Four leads, 3 to 4.5 mm thick, come from a picking head that rides up and down a fixed vertical slide. This part travels with the head. It takes the leads round behind the slide and lets them hang in a loop there.

Datum: the centre of the slide's back face, x to the right and y to the rear. The slide's base is 40 mm wide, and leads tied beside it reach x = 25. The head's right rail is a 20 mm slot profile centred on x = 70. Its top is flat, takes M4 slot nuts and ends at y = -17. The loop should start near x = -20, y = 34.

The stroke is 350 mm, and nothing may touch the slide on the way. The load is the leads' weight. Outdoors, five a year.

The leads have to pass round a slide that moves 350 mm relative to the head, so the bracket is an L that goes round it in one plane. A flat part needs no bend: I laser-cut it from 2 mm 5052-H32, deburr it and anodise it.

The leg lies on the rail and is 36 mm wide. Its inner edge is at x = 44, which leaves 24 mm to the slide's base and 19 mm to the leads tied beside it. Two 4.5 mm holes, 24 mm apart on the rail's slot, stop it from turning.

The arm is 14 mm wide and runs behind the slide from y = 27 to 41, ending at x = -8. The leads leave its tip towards the start of the loop.

Two pairs of 3.4 mm holes, one on the leg and one near the tip, take cable ties. Each pair lies across the leads, because a tie through two holes in line with them can't close round them. On the leg the holes are 8 mm apart. On the 14 mm arm that would leave only 1.3 mm of metal to each edge, so the pair near the tip is 6 mm apart, at x = 6 and y = 31 and 37, which leaves 2.3 mm. The tie there stops the loop's movement at the tip. All corners have a 4 mm radius in plan. That doesn't dull the sheet's edges, which the leads cross at the leg's front end and at the tip, so I round those to 0.5 mm when I deburr the part.

CAD program (build123d, mm):

```python
"""Lead bracket. It lies on the right head rail, and reaches round behind the Z slide; the leads are tied through its pairs of holes. x is measured from the slide's centre; the slide's back face is at y = 547 and the rail's top at z = 0."""

from build123d import *

SLOT_20 = dict(size=20, opening=6.2, lip=1.6, room=11, straight=2, depth=6, bore=4.2, corner=1.5)  # slot 6, for M4 hammer nuts
CLEAR = {3: 3.4, 4: 4.5, 5: 5.5, 6: 6.6}
ARM_T = 2
HEAD_RAIL_X = 70
LEAD_BOLTS, LEAD_ARM, LEAD_ARM_W, LEAD_BACK, LEAD_TIP = (495, 519), 36, 14, 588, -8  # the bracket that takes the head's leads behind the Z slide

outer, start = HEAD_RAIL_X + SLOT_20["size"] / 2, LEAD_BOLTS[0] - 10
with BuildPart() as bracket:
    with BuildSketch() as outline:
        with BuildLine():
            Polyline((outer, start), (outer, LEAD_BACK), (LEAD_TIP, LEAD_BACK), (LEAD_TIP, LEAD_BACK - LEAD_ARM_W), (outer - LEAD_ARM, LEAD_BACK - LEAD_ARM_W), (outer - LEAD_ARM, start), close=True)
        make_face()
        fillet(outline.vertices(), 4)
        with Locations(*[(HEAD_RAIL_X, y) for y in LEAD_BOLTS]):
            Circle(CLEAR[4] / 2, mode=Mode.SUBTRACT)
        with Locations((outer - LEAD_ARM / 2, LEAD_BACK - LEAD_ARM)):
            with GridLocations(8, 1, 2, 1):
                Circle(CLEAR[3] / 2, mode=Mode.SUBTRACT)
        with Locations((LEAD_TIP + LEAD_ARM_W, LEAD_BACK - LEAD_ARM_W / 2)):  # across the arm, so that a tie closes round the leads
            with GridLocations(1, 6, 1, 2):
                Circle(CLEAR[3] / 2, mode=Mode.SUBTRACT)
    extrude(amount=ARM_T)

result = bracket.part
```
